A robot's ball-shaped head, 117.5 mm in radius at its equator and 123 mm from its centre to its top, has a round 86 mm service opening at the back that must be closed so that the ball looks whole. Measured from the ball's centre, the opening is surrounded by a sunk spherical seat of 116 mm radius that reaches out to 33° from the rearward axis; four M3 threads stand square to that seat, 27° off the axis and on the diagonals. It is opened only for service, sees nothing but a hand's pressure, and is painted to match the head; 500 a year are needed.

For the ball to look whole, the cover must be a piece of sphere that fills the sunk seat. At the equator the seat is 1.5 mm below the surface, so 1.5 mm sheet with a 116 mm inside radius comes out flush there. But the head is taller than it is wide: at the top and bottom of the cover's rim its surface is 119 mm from the centre, and the cover, at 117.5 mm, lies 1.5 mm too deep, so the ball does not look whole there. A spun cover is equally round every way and cannot follow the taller form. The head's designer is therefore asked to bring the mould's surface round the seat down to 117.5 mm from the centre, which lowers it by about 1.5 mm at the top and bottom and by nothing at the sides, and to fade it into the taller form over about 30 mm. The cover is drawn to lie flush all round in that head.

At 500 a year a shallow dome suits spinning: it needs one former and no press tool. Aluminium 3003-H14 spins easily and takes the same paint as the head. The blank becomes a cap about 125 mm across and 19 mm deep.

The rim stops at 32°, which leaves 1°, or 2 mm, to the edge of the seat. That gap takes up scatter of the moulded head and the paint. The four 3.4 mm holes are drilled in a jig, square to the surface. At 27° they lie about midway between the opening's edge, near 22°, and the cover's rim, so both pieces keep about 8 mm of material beside each hole.

The part in FreeCAD (millimetres):

```python
"""Head cover. Its origin is the middle of its inner face; z points to the ball's centre, and y up.
The screw planes are given from the ball's centre, with y to the rear and z up."""

import math
import FreeCAD as App
import Part
from FreeCAD import Vector

CLEAR = {3: 3.4, 4: 4.5, 5: 5.5, 6: 6.6, 8: 9}  # ISO 273 clearance holes
HEAD_SEAT_R = 116
HEAD_COVER_T = 1.5
HEAD_COVER_ANGLE = 32
HEAD_SCREW_ANGLE = 27

X, Y, Z = Vector(1, 0, 0), Vector(0, 1, 0), Vector(0, 0, 1)


def head_screw_planes():
    """Where the service cover's screws meet its seat, z outward."""
    tilt = App.Rotation(Z, HEAD_SCREW_ANGLE)
    ways = [(App.Rotation(Y, turn) * tilt).multVec(Y) for turn in (45, 135, 225, 315)]
    return [App.Placement(way * HEAD_SEAT_R, App.Rotation(Z, way)) for way in ways]


HEAD_COVER_PLACE = App.Placement(Vector(0, HEAD_SEAT_R, 0), App.Rotation(X, 90))


def head_cover_holes():
    return [HEAD_COVER_PLACE.inverse() * plane for plane in head_screw_planes()]


def ball_point(radius, angle):
    """A point in the XZ plane, at an angle from the ball's axis."""
    a = math.radians(angle)
    return Vector(radius * math.sin(a), 0, HEAD_SEAT_R - radius * math.cos(a))


inner = [ball_point(HEAD_SEAT_R, a) for a in (0, HEAD_COVER_ANGLE / 2, HEAD_COVER_ANGLE)]
outer = [ball_point(HEAD_SEAT_R + HEAD_COVER_T, a) for a in (HEAD_COVER_ANGLE, HEAD_COVER_ANGLE / 2, 0)]
profile = Part.Wire([
    Part.Arc(*inner).toShape(),
    Part.LineSegment(inner[-1], outer[0]).toShape(),
    Part.Arc(*outer).toShape(),
    Part.LineSegment(outer[-1], inner[0]).toShape(),
])
cover = Part.Face(profile).revolve(Vector(0, 0, 0), Z, 360)

hole = Part.makeCylinder(CLEAR[3] / 2, 4 * HEAD_COVER_T, Vector(0, 0, -2 * HEAD_COVER_T))
for place in head_cover_holes():
    cover = cover.cut(hole.transformed(place.toMatrix()))

result = cover
Part.show(result)
```
